This is the side wall of the lower half of a free-standing control cabinet. Positions are forward from the cabinet's rear face and up from the floor.

- It closes the ends of a bent floor-and-front sheet and of the flat back. The front stands 265 mm forward up to 515 mm, then leans back to 245 mm at 550 mm, where the upper side wall begins.
- All these sheets are steel and are joined permanently before painting.
- Servo drives and a power supply warm the cabinet. Air leaves through 3580 mm² of openings in the rear door, 775 mm up. The two side walls together must let in as much, well below that.
- Nothing thicker than 5 mm may enter.
- A lug 40 mm high joins the inner face 145 mm up, 232 to 237 mm forward.
- 40 a year.

The neighbours fix the outline, so what remains to choose is the sheet and the air inlet. The wall is 2 mm DC01, which welds readily to the other steel sheets, and it stays flat: the sheets that meet it stiffen its edges. Laser cutting makes the outline and the inlet in one go, with no bending.

The wall runs to the outer face of front, back and floor and covers their ends, so the weld seams lie along its edge.

The inlet is three slots of 150 × 4 mm, 12 mm apart. Each has 597 mm², so two walls give 3580 mm², the same as the outlet. At 4 mm wide they keep out anything of 5 mm. They are centred 212 mm up, 563 mm below the outlet, which lets warm air rise past the equipment. The lowest slot begins 198 mm up and the lug ends at 165 mm, so the two stay apart.

The part in build123d (millimetres):

```python
"""Console side. The rear face lies at x = 132 and the front toward -x; y is the height above the floor."""

from build123d import *

SHEET = 2
CONSOLE_BACK = 132
BODY_LINE = [(CONSOLE_BACK - SHEET, 0), (-133, 0), (-133, 515), (-113, 550)]
UP = (0, 0, 1)

with BuildPart() as side:
    with BuildSketch():
        Polygon((CONSOLE_BACK, BODY_LINE[-1][1]), *BODY_LINE[:0:-1], (CONSOLE_BACK, 0), align=None)
        with Locations((0, 212)):
            with GridLocations(0, 12, 1, 3):
                SlotOverall(150, 4, mode=Mode.SUBTRACT)  # air inlet
    extrude(amount=SHEET, dir=UP)

result = side.part
```
